This is the fixed housing of a pneumatic slide, bolted to a flat bed by M6 screws and 9 mm sleeves on a 25 x 50 mm grid. In mm from the bed and from the plane of the shafts, it holds two 20 mm shafts at (17, 0) and (83, 0), each in two 28 x 30 mm ball bushings that take up to 300 N and are regreased in place, and surrounds a 34 mm cylinder tube at (50, -10), carried by end caps 272 mm apart with 36 mm pilots 3 mm long, a 4 mm dowel at (57, 18) and M6 screws at (12, ±22) and (80, ±22). M12 fittings run alongside at (100, ±23), their 14 mm lock nuts need a ring spanner, the width across the bed is limited to 80 mm, and 300 are needed a year.

The section is constant over 272 mm and has three long voids, so I extrude it in 6063-T6; 300 a year use 82 m of it. The ends, seats, threads and grease holes are machined, and the outside is anodised.

The body is 62 mm wide across the bed, which leaves 1.5 mm beside the 9 mm sleeve recesses. The bushing seats leave 3 mm to the bed face and stop on a shoulder 1.5 mm high, where the passage narrows to 25 mm. The tube's void is 35 mm, so the tube doesn't touch the body.

The main block is 90 mm deep, but the far bushing seat reaches 97 mm. A rib of 19 mm radius encloses it with 5 mm of wall on the side away from the bed. Coves of 11.5 mm radius on both sides of the rib make room for the spanner and leave 3.1 mm of wall there.

Grease enters through 3 mm drillings from one side face, 5 mm behind each bushing. Nipples sit there in recesses, below the surface.

CAD program (CadQuery, mm):

```python
"""Body."""

import math
import cadquery as cq

CENTRE_Y, SHAFT_PITCH, ROD_DROP = 50, 66, 10
SHAFTS = [(CENTRE_Y + side * SHAFT_PITCH / 2, 0) for side in (-1, 1)]
ROD = (CENTRE_Y, -ROD_DROP)
FRONT, REAR = 1, -1
ENDS = (FRONT, REAR)
EDGE, BREAK = 0.5, 0.3
DRILL_POINT, REAMER_ROOM = 140, 1
M6 = (6, 1)
SLEEVE_D, SLEEVE_DEPTH = 9, 2  # H7 recess for a 9 mm centring sleeve
MOUNT_TAPPED, MOUNT_DRILLED = 12, 15
BODY_L, BODY_W, BODY_H = 272, 90, 62
RIB_R, RIB_BLEND = 19, 3  # rib round the far shaft
COVE_R = 11.5  # room for a 14 mm ring spanner on the lock nuts
GRID_PITCH, GRID_COUNT, GRID_ROWS = 25, 10, 50
GRID = [((k - (GRID_COUNT - 1) / 2) * GRID_PITCH, side * GRID_ROWS / 2) for side in (-1, 1) for k in range(GRID_COUNT)]
PASSAGE_D = 25
BUSHING_L = 30
BUSHING_SEAT_D = 27.99
TUBE_ROOM_D, PILOT_SEAT_D, PILOT_SEAT_DEPTH = 35, 36, 3.5  # void round the cylinder tube, and the H8 seat for each cap's pilot
GREASE_X = 101
NIPPLE_D = 6
NIPPLE_ROOM_D = 9
NIPPLE_SUNK = 2
GREASE_POINTS = [(way * GREASE_X, y) for way in ENDS for y, _ in SHAFTS]
NIPPLE_REAMED, GREASE_D = 8, 3
CAP_SCREWS = [(y, z) for y in (12, 80) for z in (-22, 22)]
CAP_TAPPED = 15.5
CAP_DRILLED = 18
DOWEL = (57, 18)
DOWEL_L = 12
DOWEL_PROUD = 4
DOWEL_TIGHT = 3.98
FITTINGS = [(100, side * 23) for side in (1, -1)]
BODY_END = BODY_L / 2


def tap_drill(thread):
    return round(thread[0] - thread[1], 1)


def point_length(d):
    return d / 2 / math.tan(math.radians(DRILL_POINT / 2))


def mouth(d, lead=BREAK, depth=0):
    """The chamfered start of a hole, as (diameter, depth) steps."""
    return [(d + 2 * lead, depth), (d, depth + lead)]


def drilled(d, depth):
    """The end of a blind hole, with the drill's point."""
    return [(d, depth), (0, depth + point_length(d))]


def reamer_drill(d):
    return round(d - 0.2, 1)


def reamed(d, depth):
    """A blind reamed hole and the drill's hole below it."""
    return [(d, depth), (reamer_drill(d), depth), *drilled(reamer_drill(d), depth + REAMER_ROOM)]


def tapped(thread, length, depth):
    """A blind thread and the tap drill's hole below it."""
    return [(thread[0], length), (tap_drill(thread), length), *drilled(tap_drill(thread), depth)]


def holes(places, steps):
    """Stepped holes to cut, given as (diameter, depth) corners, below each place."""
    corners = [(0, steps[0][1]), *steps] + ([(0, steps[-1][1])] if steps[-1][0] else [])
    hole = (
        cq.Workplane("XZ")
        .polyline([(d / 2, -depth) for d, depth in corners])
        .close()
        .revolve(360, (0, 0), (0, 1))
        .val()
    )
    return cq.Compound.makeCompound([hole.moved(place) for place in places])


def on_end(x, way, points):
    """Places (y, z) on a face that looks along the travel."""
    return [cq.Location((x, y, z), (0, 90 * way, 0)) for y, z in points]


SLEEVE_RECESS = [*mouth(SLEEVE_D), (SLEEVE_D, SLEEVE_DEPTH)]
MOUNT_HOLE = [*SLEEVE_RECESS, (M6[0], SLEEVE_DEPTH), *tapped(M6, MOUNT_TAPPED, MOUNT_DRILLED)]


def along_body(points, d):
    """Round bars the length of the body, at places (y, z)."""
    return cq.Workplane("YZ", origin=(-BODY_END, 0, 0)).pushPoints(points).circle(d / 2).extrude(BODY_L)


def body_blank():
    """The body without its bores."""
    flat = BODY_H / 2 - 2 * EDGE
    rib_rims = cq.selectors.BoxSelector((-1, BODY_W + 1, -RIB_R), (1, FITTINGS[0][0], RIB_R))
    side_rims = cq.selectors.BoxSelector((-1, BODY_W - 0.1, -flat), (1, BODY_W + 0.1, flat))
    return (
        cq.Workplane("YZ", origin=(-BODY_END, 0, 0))
        .moveTo(BODY_W / 2, 0)
        .rect(BODY_W, BODY_H)
        .extrude(BODY_L)
        .edges("|X and >Y")
        .fillet(EDGE)
        .union(along_body([SHAFTS[1]], 2 * RIB_R))
        .cut(along_body(FITTINGS, 2 * COVE_R))
        .edges("|X")
        .edges(rib_rims)
        .fillet(RIB_BLEND)
        .edges("|X")
        .edges(side_rims)
        .fillet(EDGE)
    )


body = body_blank().faces("<Y").edges().chamfer(BREAK)
body = body.cut(along_body([ROD], TUBE_ROOM_D)).cut(along_body(SHAFTS, PASSAGE_D))
for way in ENDS:
    x = way * BODY_END
    body = (
        body.cut(holes(on_end(x, way, [ROD]), [*mouth(PILOT_SEAT_D), (PILOT_SEAT_D, PILOT_SEAT_DEPTH)]))
        .cut(holes(on_end(x, way, SHAFTS), [*mouth(BUSHING_SEAT_D, EDGE), (BUSHING_SEAT_D, BUSHING_L)]))
        .cut(holes(on_end(x, way, CAP_SCREWS), [*mouth(M6[0]), *tapped(M6, CAP_TAPPED, CAP_DRILLED)]))
        .cut(holes(on_end(x, way, [DOWEL]), [*mouth(DOWEL_TIGHT), *reamed(DOWEL_TIGHT, DOWEL_L - DOWEL_PROUD)]))
    )
body = body.cut(holes([cq.Location((x, 0, z), (90, 0, 0)) for x, z in GRID], MOUNT_HOLE))
nipples = [cq.Location((x, y, -BODY_H / 2), (180, 0, 0)) for x, y in GREASE_POINTS]
body = body.cut(
    holes(nipples, [*mouth(NIPPLE_ROOM_D), (NIPPLE_ROOM_D, NIPPLE_SUNK), *mouth(NIPPLE_D, BREAK, NIPPLE_SUNK), *reamed(NIPPLE_D, NIPPLE_REAMED)])
)
body = body.cut(holes(nipples, [(GREASE_D, 0), (GREASE_D, BODY_H / 2)]))

result = body
```
